Lid and control panel of a delivery robot. Datum: middle of the joint with the body, a plane sloping 4° to the front; y rearward, mm.

- Body's rim: 428 across, 3.7 thick; round behind, fuller in front, where it lies 232 from the middle at 45°. The joint must stay flush.
- Four roof tabs with M3 threads, 5.5 inside the rim's face, 8 above the joint: x ±167 in front, ±136 behind.
- Screen from below, centred at y 16: visible 226 × 142, glass 236 × 152, sealed by foam 1 thick when squeezed. Its ears, 6.5 below the glass's face, take 2.9 tapping screws on 256 × 120.
- Emergency stop button, 16 thread, at y 124; push button, 12 thread, at y 158.
- Mark a place for key cards round y −129. A hand may lean there with 150 N.
- Posts below at (±90, −74) and (±90, 106) end 5.7 and 3.1 above the joint.
- Antennas underneath need a non-metal lid.
- 1,000 a year.

Antennas rule out metal, and the openings, bosses and ribs suit one moulding, so this is black ABS with a 3 mm wall. The cap is 18 mm high, with a 5 mm round at its upper edge.

The screen lies in a well 4 mm deep with bevelled sides. A lip 1.5 mm thick overlaps the glass by about 5 mm all round and presses on the foam. Four small bosses take the tapping screws.

A hand's weight shouldn't hang on the rim. Two cross ribs under the ceiling end 0.3 mm above the four posts; the cap gives by that much and then rests on them. The card's place lies 55 mm ahead of the front posts, though, so of 150 N there about 90 N goes to the posts and 60 N still to the front rim and the body's edge under it. Two more ribs run fore and aft beside the screen.

The rim follows the body's own outline, since even 0.5 mm outside it would show as a step all round. Eight fingers inside the rim reach 5 mm down behind the body's edge with 0.2 mm of play, which steadies the joint all round. Two of them stand in front, about 75 mm either side of the middle; without them the 334 mm between the two front screws would have none. At each screw two ribs bear on the roof's tab, so tightening doesn't pull the rim in. The card's place is a recess 2 mm deep.

A raised ring 34 mm across surrounds the emergency stop. Black like the rest, it would leave the button without the yellow ground that an emergency stop needs, so the ring and the face inside it are painted yellow, in a two-part paint for ABS. The lid round them is masked and the hole plugged, and the button goes in once the paint is hard.

CAD program (FreeCAD, mm):

```python
"""Top cap."""

import math
import FreeCAD as App
import Part
from FreeCAD import Vector

WALL = 3.7  # the body's two shells, front and rear
PAN = 3.5  # only enters the height of the roof
COVER = 3  # this cap's wall
DRAFT = 1
SKIN = [(100, 242, 2), (220, 242, 2), (340, 242, 2), (460, 242, 2), (580, 239.4, 2.03), (700, 234, 2.12), (820, 228, 2.26), (940, 219, 2.48), (1060, 209, 2.7)]  # height, half width, fullness of the front
SKIRT_Z = 33
TOP_Z, TOP_SLOPE, CAP_H, CAP_EDGE = 1002, 4, 18, 5
TOP = App.Placement(Vector(0, 0, TOP_Z), App.Rotation(Vector(1, 0, 0), TOP_SLOPE))
FINGER_W, FINGER_T, FINGER_L, FINGER_PLAY = 5, 1.6, 5, 0.2  # fingers reach behind the body's edge
SCREEN_Y, SCREEN_W, SCREEN_L, SCREEN_BEVEL, SCREEN_SUNK = 16, 226, 142, 10, 4
SCREEN_HOLES = (256, 120)
SCREEN_LIP = 1.5
PAD_Y, PAD_W, PAD_L, PAD_SUNK = -129, 76, 72, 2
STOP_Y = 124
STOP_BEZEL = 34  # this ring and the face inside it are painted yellow
BRAKE_BUTTON_Y = 158
BRAKE_BUTTON_THREAD = 12
PLATE_T = 6
DECK_T = 4
POST_L = 120
PILLAR_L = 260
UPRIGHT_L = 528
PLATE_Z = SKIRT_Z + PAN
PLATE_TOP = PLATE_Z + PLATE_T
DECK_Z = PLATE_TOP + POST_L
DECK_TOP = DECK_Z + DECK_T
FLOOR_Z = DECK_TOP + PILLAR_L
FLOOR_TOP = FLOOR_Z + DECK_T
ROOF_Z = FLOOR_TOP + UPRIGHT_L
ROOF_TOP = ROOF_Z + DECK_T
CAP_SCREW_X = (167, 136)
CAP_SCREW_UP = 8
CAP_TAB_IN = 6
CAP_POST_X, CAP_POST_Y, CAP_POST_L = 90, (-74, 106), (40, 50)
SIDES = (-1, 1)
CLEAR = {3: 3.4, 4: 4.5, 5: 5.5, 6: 6.6, 10: 10.5}  # clearance holes for metric screws


def tan(degrees):
    return math.tan(math.radians(degrees))


def polar(r, degrees):
    return r * math.cos(math.radians(degrees)), r * math.sin(math.radians(degrees))


def spline(points, periodic=False):
    """An edge through the points, evenly parametrized."""
    curve = Part.BSplineCurve()
    count = len(points) + (1 if periodic else 0)
    curve.interpolate(Points=points, PeriodicFlag=periodic, Parameters=[float(k) for k in range(count)])
    return curve.toShape()


def outline(center, width, length, radius=0):
    """A level rectangle round its center, with sharp or round corners."""
    x, y = width / 2 - radius, length / 2 - radius
    corners = [center + Vector(*p, 0) for p in ((x, y), (-x, y), (-x, -y), (x, -y))]
    if not radius:
        return Part.makePolygon(corners + corners[:1])
    arcs = [Part.makeCircle(radius, p, Vector(0, 0, 1), 90 * k, 90 * k + 90) for k, p in enumerate(corners)]
    edges = []
    for arc, following in zip(arcs, arcs[1:] + arcs[:1]):
        edges += [arc, Part.makeLine(arc.Vertexes[-1].Point, following.Vertexes[0].Point)]
    return Part.Wire(edges)


def tapered(center, width, length, height, taper, radius=0):
    """A drafted block on a rectangle; it narrows away from it if taper is positive."""
    inset = abs(height) * tan(taper)
    end = outline(center + Vector(0, 0, height), width - 2 * inset, length - 2 * inset, radius - inset if radius else 0)
    return Part.makeLoft([outline(center, width, length, radius), end], True, True)


def upright(point, out):
    """A placement at the foot of a point, with its X turned outward and its Z up."""
    return App.Placement(Vector(point.x, point.y, 0), App.Rotation(Vector(0, 0, 1), math.degrees(math.atan2(out.y, out.x))))


def skin_row(z):
    """Half width and fullness at any height."""
    k = min(int((z - SKIN[0][0]) / (SKIN[1][0] - SKIN[0][0])), len(SKIN) - 2)
    t = (z - SKIN[k][0]) / (SKIN[k + 1][0] - SKIN[k][0])
    return [a + t * (b - a) for a, b in zip(SKIN[k][1:], SKIN[k + 1][1:])]


def skin_point(z, degrees, inset=0):
    """The skin in the direction degrees from +X: round behind, fuller in front, drafted from the seam at y = 0."""
    half, full = skin_row(z)
    c, s = polar(1, degrees)
    n = full if s < 0 else 2
    way = Vector(math.copysign(abs(c) ** (n - 1), c), math.copysign(abs(s) ** (n - 1), s), 0)
    way.normalize()
    r = half * ((abs(c) ** n + abs(s) ** n) ** (-1 / n) - tan(DRAFT) * abs(s) * (1 - abs(s)) ** 4)
    return Vector(r * c, r * s, z) - way * inset


def skin(side, inset=0):
    """The front (-1) or rear (1) half of the body, solid."""
    sections = []
    for z, *_ in SKIN:
        points = [skin_point(z, side * 7.5 * k, inset) for k in range(25)]
        sections.append(Part.Wire([spline(points), Part.makeLine(points[-1], points[0])]))
    return Part.makeLoft(sections, True, False, False, 8)


INSIDES = {side: skin(side, WALL) for side in SIDES}


def wall_point(near):
    """The inside of the shells, level with a point and in its direction."""
    ray = Part.makeLine(Vector(near.x / 2, near.y / 2, near.z), Vector(2 * near.x, 2 * near.y, near.z))
    hits = ray.common(INSIDES[1 if near.y > 0 else -1]).Vertexes
    return min((v.Point for v in hits), key=lambda point: (point - near).Length)


def rim_point(degrees, inset=0, up=0):
    """The skin where the sloping top meets it, in the top's own plane."""
    point = Vector(0, 0, TOP_Z)
    for _ in range(4):
        point = skin_point(TOP_Z + point.y * tan(TOP_SLOPE), degrees, inset)
    flat = TOP.inverse().multVec(point)
    return Vector(flat.x, flat.y, up)


def cap_body(inset):
    """In the plane of the top: its rim follows the shells, and its upper edge is round."""
    height, edge = CAP_H - inset, CAP_EDGE - inset

    def rim(back, up):
        # starts at 105 degrees, where a finger's rib covers the seam
        points = [rim_point(7.5 * k + 105, inset + up * tan(2 * DRAFT) + back, up) for k in range(48)]
        return Part.Wire([spline(points, True)])

    rounding = [rim(edge - back, height - edge + up) for back, up in (polar(edge, a) for a in (0, 22.5, 45, 67.5, 90))]
    band = Part.makeLoft([rim(0, 0), rounding[0]], True, True)
    crown = Part.makeLoft(rounding, True, False, False, 8)
    band_faces = sorted(band.Faces, key=lambda f: f.CenterOfMass.z)[:-1]
    crown_faces = sorted(crown.Faces, key=lambda f: f.CenterOfMass.z)[1:]
    shell = Part.makeCompound(band_faces + crown_faces)
    shell.sewShape()
    return Part.Solid(shell.Shells[0])


def cap_screw_place(x, side):
    """A place 0.5 outside the cap's rim, from which the roof's tabs are set out. It faces outward, with its Y up; side is -1 in front and 1 behind."""
    turn = min((side * k / 2 for k in range(360)), key=lambda a: abs(rim_point(a).x - x))
    a, b, c = (rim_point(turn + k, CAP_SCREW_UP * tan(2 * DRAFT) - 0.5, CAP_SCREW_UP) for k in (-1, 0, 1))
    out = Vector(c.y - a.y, a.x - c.x, 0)
    out.normalize()
    out = out + Vector(0, 0, tan(2 * DRAFT))
    across = Vector(-out.y, out.x, 0)
    return App.Placement(b, App.Rotation(across, out.cross(across), out, "ZXY"))


CAP_SCREWS = [cap_screw_place(way * x, side) for x, side in zip(CAP_SCREW_X, SIDES) for way in SIDES]
SCREEN_EAR = CAP_H - 13  # the screen's ears lie at this height in the cap
CAP_FINGERS = (-160, -110, -70, -20, 20, 75, 105, 160)  # degrees round the rim


def cap_fingers(tips):
    """Ribs inside the cap's rim, whose tips reach down behind the shells' upper edge."""
    fingers = []
    for turn in CAP_FINGERS:
        wall = TOP.inverse().multVec(wall_point(TOP.multVec(rim_point(turn, WALL))))
        inner, outer = -FINGER_W, -FINGER_PLAY if tips else 3
        center = Vector((inner + outer) / 2, 0, 0)
        if tips:
            finger = tapered(center, outer - inner, FINGER_T, -FINGER_L, 3 * DRAFT)
        else:
            finger = tapered(center, outer - inner, FINGER_T, CAP_H - 2, -DRAFT / 2)
        place = upright(wall, rim_point(turn) - rim_point(turn, WALL))
        fingers.append(finger.transformed(place.toMatrix()))
    return fingers


def cap_outside():
    screen = Part.makeLoft([
        outline(Vector(0, SCREEN_Y, CAP_H - depth), SCREEN_W + 2 * grow, SCREEN_L + 2 * grow, 3 + grow)
        for depth, grow in ((0, SCREEN_BEVEL), (SCREEN_SUNK, 0))
    ], True, True)
    pad = tapered(Vector(0, PAD_Y, CAP_H), PAD_W, PAD_L, -PAD_SUNK, 30, 8)  # card pad
    stop = Vector(0, STOP_Y, CAP_H)
    bezel = Part.makeCone(STOP_BEZEL / 2, STOP_BEZEL / 2 - 0.6, 1.5, stop)
    bezel = bezel.cut(Part.makeCone(STOP_BEZEL / 2 - 2.6, STOP_BEZEL / 2 - 2, 1.5, stop))
    return cap_body(0).cut(screen).cut(pad).fuse([bezel, *cap_fingers(tips=True)])


def cap_hollow():
    ceiling, solids = CAP_H - COVER, cap_fingers(tips=False)
    for place in CAP_SCREWS:  # two ribs bear on each of the roof's tabs
        seat = place * App.Placement(Vector(0, 0, -CAP_TAB_IN), App.Rotation())
        foot = upright(seat.Base, seat.Rotation.multVec(Vector(0, 0, 1)))
        outward = Part.makeBox(40, 40, 40, Vector(-20, -20, 0)).transformed(seat.toMatrix())
        for y in (-4.5, 4.5):
            rib = tapered(Vector(0, y, 0), 2 * CAP_TAB_IN - 2, 1.8, CAP_H - 2, -DRAFT / 2)
            solids.append(rib.transformed(foot.toMatrix()).common(outward))
    room = cap_body(COVER).cut(solids)

    # seat of the screen
    room = room.cut(tapered(Vector(0, SCREEN_Y, ceiling), SCREEN_W + 2 * SCREEN_BEVEL + 2, SCREEN_L + 2 * SCREEN_BEVEL + 2, COVER - SCREEN_SUNK - SCREEN_LIP, 66, 14))
    room = room.cut(tapered(Vector(0, PAD_Y, ceiling), PAD_W + 4, PAD_L + 4, -PAD_SUNK, 30, 10))
    for side in SIDES:  # ribs
        room = room.cut(tapered(Vector(side * 290 / 2, SCREEN_Y, ceiling), 1.8, 220, -7, DRAFT / 2))
    for y, length in zip(CAP_POST_Y, CAP_POST_L):  # these bear on the roof's posts when a hand leans on the top
        foot = TOP.inverse().multVec(Vector(0, y, ROOF_TOP + length + 0.3))
        rib = tapered(Vector(0, foot.y, ceiling), 290, 1.8, foot.z - ceiling, DRAFT / 2)
        crosses = [tapered(Vector(side * CAP_POST_X, foot.y, ceiling), 1.8, 12, foot.z - ceiling, DRAFT / 2) for side in SIDES]
        room = room.cut(rib.fuse(crosses).removeSplitter())
    for i in SIDES:
        for j in SIDES:
            ear = Vector(i * SCREEN_HOLES[0] / 2, SCREEN_Y + j * SCREEN_HOLES[1] / 2, SCREEN_EAR)
            boss = Part.makeCone(3, 3.2, ceiling - SCREEN_EAR, ear)
            room = room.cut(boss.cut(Part.makeCone(1.2, 1.1, ceiling - SCREEN_EAR, ear)))

    window = tapered(Vector(0, SCREEN_Y, CAP_H - SCREEN_SUNK + 0.5), SCREEN_W + 0.2, SCREEN_L + 0.2, -6, -DRAFT, 3.1)
    stop = Part.makeCylinder(8.1, 2 * COVER, Vector(0, STOP_Y, CAP_H - 2 * COVER))
    brake = Part.makeCylinder(BRAKE_BUTTON_THREAD / 2 + 0.1, 2 * COVER, Vector(0, BRAKE_BUTTON_Y, CAP_H - 2 * COVER))
    return room.fuse([window, stop, brake])


cap = cap_outside().cut(cap_hollow())
for place in CAP_SCREWS:
    cap = cap.cut(Part.makeCylinder(CLEAR[3] / 2, 10, Vector(0, 0, -5)).transformed(place.toMatrix()))

result = cap
Part.show(result)
```
